This is the middle section of a slim servo's case: gears run above it, and a motor and angle sensor hang below. Depths are from the servo's top face, x from mid-length, and all axes lie at mid-thickness. It joins 30 x 10 mm case parts at depths 8.3 and 17.8, with four 1.4 mm screws through on a 27 x 7 mm pattern. From above it takes a 6 x 1.8 mm ball bearing (x 8.7, top at 13.0) and two 2.5 mm bushes: x 3.06, 2 long, top at 14.3; x -2.04, 1.5 long, top at 14.0. Wheels up to 8.1 mm across turn above, and one at x 3.06 stands at depth 12.7. The motor (x -7.14, face at 16.0) is 10 mm round, 8 over flats, with a 4 mm boss; the sensor (x 8.7, face at 15.6) is 8 mm round, 7 over flats. An output lug, 4 mm long and 1.2 thick, reaches depth 12.4 and must stop 95 degrees either side of +x, at 0.59 N m. We need 30,000 a year.

Gear centres depend on where the seats lie relative to each other, so one core forms them all in a single moulding of PA6-GF30. Bearing and bushes press in from above on to shoulders. Their seats are drawn at 5.96 and 2.475 mm, with limits that never let a seat be larger than its part.

A 1.1 mm deck divides the gears from the motor. Bosses thicken it at each seat, and 0.8 mm of shoulder under the bearing takes a push along the output. A part-ring pad, 1.6 mm high, carries the wheel at 12.7.

Two buttresses stand on the deck, square to the lug's sides at 95 degrees and joined to the broad walls. The lug presses with about 174 N on 0.75 x 4.1 mm, or 57 MPa.

Below, the broad walls close on the motor's flats, with about 0.1 mm a side. The sensor's pocket has only 0.01 mm a side at its flats, because they set its angle. Lips 0.7 mm high locate both seams.

The part in build123d (millimetres):

```python
"""Middle case. A thin gear deck with the gear room above it and the motor's and sensor's pockets below; one core forms all its shaft seats."""

from collections import namedtuple
from math import radians, tan
from build123d import *

LENGTH, THICK, HEIGHT, CORNER_R = 30, 10, 35.5, 1.4
UPPER_SEAM, LOWER_SEAM = -8.3, -17.8
DRAFT = 0.5
LEAD_IN = 0.3
SIDE_WALL = 0.8
END_WALL = 1.0
RIB = 0.8
ROOM_R, FLOOR_R = 0.4, 0.22  # inside corners
MIDDLE_WALL = 0.9  # closes on the motor's flats
LIP_LENGTH, LIP_HIGH, LIP_PLAY, LIP_CHAMFER = 21, 0.7, 0.05, 0.2  # lap joint at both seams
LIP_THICK = (SIDE_WALL - LIP_PLAY) / 2
SCREW_X = 13.5
SCREW_Y = 3.5
SCREW_CLEAR_D = 1.5
BOSS_R = 1.6
OUTPUT_X = 8.7
LUG_THICK = 1.2
TRAVEL, OVERTRAVEL = 90, 5  # the controller's range each way, and how far beyond it the hard stops lie
Bearing = namedtuple("Bearing", "bore outside width ball balls top")
LOWER = Bearing(bore=2.5, outside=6, width=1.8, ball=1.0, balls=8, top=-13)
Bush = namedtuple("Bush", "bore outside length")
BUSHES = {3: Bush(1, 2.5, 1.5), 4: Bush(1.6, 2.5, 2)}
SEAT_PRESS = 0.04
BUSH_PRESS = 0.025
THRUST_SHOULDER = 0.8  # of the deck under the lower bearing: it takes a push on the spline
Gear = namedtuple("Gear", "module teeth shift tip_d thinned")  # a mesh's backlash is what both its gears are thinned by
Stage = namedtuple("Stage", "pinion wheel top face centres")  # top and face: the wheel's
PINION, WHEEL, CENTRES = Gear(0.3, 8, 0.6, 3.26, 0.01), Gear(0.3, 26, -0.6, 8.04, 0.01), 5.1
ANODISED_WHEEL = WHEEL._replace(thinned=0.04)  # with room for its coat
STAGES = {  # wheels that overlap stay 0.2 apart with all end play and rock taken up
    1: Stage(PINION, ANODISED_WHEEL, top=-13.3, face=0.7, centres=CENTRES),
    2: Stage(PINION, ANODISED_WHEEL, top=-11.9, face=0.8, centres=CENTRES),
    3: Stage(Gear(0.3, 9, 0.7, 3.6, 0.02), Gear(0.3, 25, -0.7, 7.68, 0.01), top=-9.8, face=1.5, centres=CENTRES),
    4: Stage(PINION, WHEEL._replace(thinned=0.03), top=-6.6, face=2.8, centres=CENTRES),
    5: Stage(Gear(0.4, 9, 0.35, 4.6, 0.01), Gear(0.4, 19, -0.25, 8.1, 0.04), top=-3.1, face=3.0, centres=5.64),  # with room for the output's nickel
}
INNER_X = OUTPUT_X - STAGES[5].centres
OUTER_X = INNER_X - STAGES[4].centres
MOTOR_X = OUTER_X - STAGES[1].centres
GEAR_X = {1: OUTER_X, 2: INNER_X, 3: OUTER_X, 4: INNER_X, 5: OUTPUT_X}
DECK_TOP, DECK_UNDER, COLLAR_END, WHEEL_GAP = -14.3, -15.4, -17, 0.24
CEILING, OUTER_BOSS_END = -2.9, -6.15  # faces of the cover over gears 4 and 3
BUSH_BOSS_R, PAD_BACK = BUSHES[4].outside / 2 + RIB, 0.6  # PAD_BACK: how far the second wheel's pad reaches round toward the first
BUTTRESS_THICK, BEARING_BOSS_R = 1.8, 3.9  # the two stops, moulded on to deck and walls
MOTOR_D = 10
MOTOR_BOSS_D = 4
MOTOR_FACE, MOTOR_SEAT_R = -16, 3.2
POT_D = 8
POT_FLATS = 7
POT_TOP = LOWER.top - LOWER.width - THRUST_SHOULDER
FILL_X, FILL_Y, FILL_R = 11.7, 3.85, 0.55  # solid corners between the screw bosses and the motor's saddle or the sensor's collar
POCKET_PLAY = 0.05
KEY_PLAY = 0.01
SCREWS = [(sx * SCREW_X, sy * SCREW_Y) for sx in (1, -1) for sy in (1, -1)]
UP = (Align.CENTER, Align.CENTER, Align.MIN)
DOWN = (Align.CENTER, Align.CENTER, Align.MAX)


def wheel_under(n):
    return STAGES[n].top - STAGES[n].face


def bush_faces(n):
    """Where the lower and the upper bush of gear n face it; gear 1 stands on the lower bush of gear 3."""
    return {3: (wheel_under(1), OUTER_BOSS_END), 4: (DECK_TOP, CEILING)}[n]


def turned(profile):
    """The half section through (radius, z) points, for a revolve about Z."""
    with BuildSketch(Plane.XZ) as section:
        with BuildLine():
            Polyline(profile, close=True)
        make_face()
    return section.sketch


def case_outline(z):
    with BuildSketch(Plane.XY.offset(z)) as outline:
        RectangleRounded(LENGTH, THICK, CORNER_R)
    return outline.sketch


def drafted(outline, to_z, end_r=0.0):
    """The outline drawn along Z as far as to_z, narrowing by the mould's draft, its far edges rounded by end_r."""
    start = outline.center().Z
    with BuildPart() as prism:
        extrude(outline, amount=abs(to_z - start), dir=(0, 0, to_z - start))
        draft(prism.faces().filter_by(Axis.Z, reverse=True), Plane((0, 0, start), z_dir=(0, 0, to_z - start)), DRAFT)
        if end_r:
            fillet(prism.edges().group_by(Axis.Z)[-1 if to_z > start else 0], end_r)
    return prism.part


def corner_patches(radius):
    """At each screw, a round of that radius which runs out square to both faces of the corner."""
    size = 4 * radius
    with BuildSketch() as patches:
        with Locations([(x + (size / 2 - radius) * x / SCREW_X, y + (size / 2 - radius) * y / SCREW_Y) for x, y in SCREWS]):
            RectangleRounded(size, size, radius)
    return patches.sketch


def room_outline(z, wall=SIDE_WALL):
    """The inside of the case between its four screw bosses."""
    bosses = corner_patches(BOSS_R)
    with BuildSketch(Plane.XY.offset(z)) as outline:
        Rectangle(LENGTH - 2 * END_WALL, THICK - 2 * wall)
        add(bosses, mode=Mode.SUBTRACT)
        fillet([v for v in outline.vertices() if abs(v.X) > LENGTH / 2 - END_WALL - 0.01 or abs(v.Y) > THICK / 2 - wall - 0.01], ROOM_R)
    return outline.sketch


def lip_outline(z, wall=SIDE_WALL, play=0.0):
    """The lips along both broad walls, or with play the rebates that take them."""
    inner, outer = THICK / 2 - wall - 10 * play, THICK / 2 - SIDE_WALL + LIP_THICK + play
    with BuildSketch(Plane.XY.offset(z)) as outline:
        with GridLocations(0, inner + outer, 1, 2):
            Rectangle(LIP_LENGTH + 2 * play, outer - inner)
    return outline.sketch


def lips(z, high, wall=SIDE_WALL):
    """The lips on the seam at z, chamfered outside and at their ends to lead into the rebates."""
    outline = lip_outline(z, wall)
    with BuildPart() as pair:
        extrude(outline, amount=high)
        tips = pair.edges().group_by(Axis.Z)[-1 if high > 0 else 0]
        chamfer([edge for edge in tips if abs(edge.center().Y) > THICK / 2 - wall + 0.01], LIP_CHAMFER)
    return pair.part


def seat(d, mouth, floor, lead_in=LEAD_IN):
    """The room for a round part of diameter d on the Z axis, which goes in at mouth and stops on floor."""
    inward = 1 if floor > mouth else -1
    section = turned([(0, mouth), (d / 2 + lead_in, mouth), (d / 2, mouth + inward * LEAD_IN), (d / 2, floor), (0, floor)])
    with BuildPart() as room:
        revolve(section, Axis.Z)
    return room.part


def pot_outline(z, play=0.0, flat_play=0.0):
    """The sensor's body, round with two flats, or with play its pocket."""
    with BuildSketch(Plane.XY.offset(z)) as outline:
        Circle(POT_D / 2 + play)
        Rectangle(POT_FLATS + 2 * flat_play, 2 * POT_D, mode=Mode.INTERSECT)
    return outline.sketch


inside = THICK - MIDDLE_WALL
collar, pocket = pot_outline(DECK_UNDER, POCKET_PLAY + RIB, RIB), pot_outline(COLLAR_END, POCKET_PLAY, KEY_PLAY)
with BuildPart() as middle:
    add(drafted(case_outline(UPPER_SEAM), LOWER_SEAM))
    add(drafted(room_outline(UPPER_SEAM), DECK_TOP, FLOOR_R), mode=Mode.SUBTRACT)
    add(drafted(room_outline(LOWER_SEAM, MIDDLE_WALL), DECK_UNDER), mode=Mode.SUBTRACT)
    add([lips(UPPER_SEAM, LIP_HIGH), lips(LOWER_SEAM, -LIP_HIGH, MIDDLE_WALL)])
    # boss of the lower bearing, tied to both walls
    with BuildSketch(Plane.XY.offset(DECK_TOP)):
        with Locations((OUTPUT_X, 0)):
            Circle(BEARING_BOSS_R)
            Rectangle(BEARING_BOSS_R, inside)
    extrude(amount=LOWER.top - DECK_TOP)
    # the pad that the second wheel stands on, open toward the first wheel
    with BuildSketch(Plane.XY.offset(DECK_TOP)):
        with Locations((INNER_X, 0)):
            Circle(BUSH_BOSS_R)
            Circle(BUSHES[4].outside / 2 + 2 * POCKET_PLAY, mode=Mode.SUBTRACT)
        with Locations((INNER_X - PAD_BACK, 0)):
            Rectangle(THICK, THICK, align=(Align.MAX, Align.CENTER), mode=Mode.SUBTRACT)
    extrude(amount=wheel_under(2) - DECK_TOP)
    # two stop buttresses, square to the lug's sides, clear of the wheels and of the bearing's way in
    lug_side = LUG_THICK / 2 - (wheel_under(5) - DECK_TOP) * tan(radians(DRAFT))
    with BuildSketch(Plane.XY.offset(DECK_TOP), mode=Mode.PRIVATE) as buttresses:
        for side in (1, -1):
            with Locations(Pos(OUTPUT_X, 0) * Rot(Z=side * (TRAVEL + OVERTRAVEL)) * Pos(LOWER.outside / 2, side * (lug_side + BUTTRESS_THICK / 2))):
                Rectangle(THICK / 2, BUTTRESS_THICK, align=(Align.MIN, Align.CENTER))
        Rectangle(LENGTH, inside, mode=Mode.INTERSECT)
        with Locations((INNER_X, 0)):
            Circle(WHEEL.tip_d / 2 + WHEEL_GAP, mode=Mode.SUBTRACT)
    add([drafted(buttress, UPPER_SEAM) for buttress in buttresses.sketch.faces()])
    # under the deck: the motor's seat and saddle, the bushes' bosses and the sensor's collar
    for x, r, low in ((MOTOR_X, MOTOR_SEAT_R, MOTOR_FACE), (OUTER_X, BUSH_BOSS_R, MOTOR_FACE), (INNER_X, BUSH_BOSS_R, COLLAR_END)):
        with Locations((x, 0, DECK_UNDER)):
            Cylinder(r, DECK_UNDER - low, align=DOWN)
    with BuildPart():
        with Locations((MOTOR_X, 0, DECK_UNDER)):
            Cylinder(MOTOR_D / 2 + POCKET_PLAY + RIB, DECK_UNDER - LOWER_SEAM, align=DOWN)
        add(Pos(MOTOR_X, 0) * seat(MOTOR_D + 2 * POCKET_PLAY, LOWER_SEAM, DECK_UNDER), mode=Mode.SUBTRACT)
        extrude(Pos(OUTPUT_X, 0) * collar, amount=COLLAR_END - DECK_UNDER)
        for x, low in ((-FILL_X, LOWER_SEAM), (FILL_X, COLLAR_END)):
            with Locations([(x, side * FILL_Y, DECK_UNDER) for side in (1, -1)]):
                Cylinder(FILL_R, DECK_UNDER - low, align=DOWN)
        Box(LENGTH, inside - 0.4, 2 * HEIGHT, mode=Mode.INTERSECT)
    add(Pos(MOTOR_X, 0) * seat(MOTOR_BOSS_D + POCKET_PLAY, MOTOR_FACE, DECK_TOP), mode=Mode.SUBTRACT)
    # the sensor's pocket, with a lead-in on each of its flats
    extrude(Pos(OUTPUT_X, 0) * pocket, amount=POT_TOP - COLLAR_END, mode=Mode.SUBTRACT)
    with BuildPart(mode=Mode.SUBTRACT):
        with BuildSketch(Plane.XY.offset(COLLAR_END)):
            with Locations((OUTPUT_X, 0)):
                Rectangle(POT_FLATS + 2 * (KEY_PLAY + LEAD_IN), THICK)
        extrude(amount=LEAD_IN, taper=45)
        with Locations((OUTPUT_X, 0, COLLAR_END)):
            Cylinder(POT_D / 2 + POCKET_PLAY, 4 * LEAD_IN, mode=Mode.INTERSECT)
    # the lower bearing and the bushes go in from above, on to shoulders
    add(Pos(OUTPUT_X, 0) * seat(LOWER.outside - SEAT_PRESS, LOWER.top, LOWER.top - LOWER.width, LEAD_IN / 2), mode=Mode.SUBTRACT)
    with Locations((OUTPUT_X, 0, POT_TOP)):
        Cylinder((LOWER.outside + LOWER.bore) / 4 + 0.2, THRUST_SHOULDER, align=UP, mode=Mode.SUBTRACT)
    for n, bush in BUSHES.items():
        floor = bush_faces(n)[0] - bush.length
        add(Pos(GEAR_X[n], 0) * seat(bush.outside - BUSH_PRESS, DECK_TOP, floor, LEAD_IN / 3), mode=Mode.SUBTRACT)
    with Locations([(x, y, UPPER_SEAM) for x, y in SCREWS]):
        Cylinder(SCREW_CLEAR_D / 2, UPPER_SEAM - LOWER_SEAM, align=DOWN, mode=Mode.SUBTRACT)

result = middle.part
```
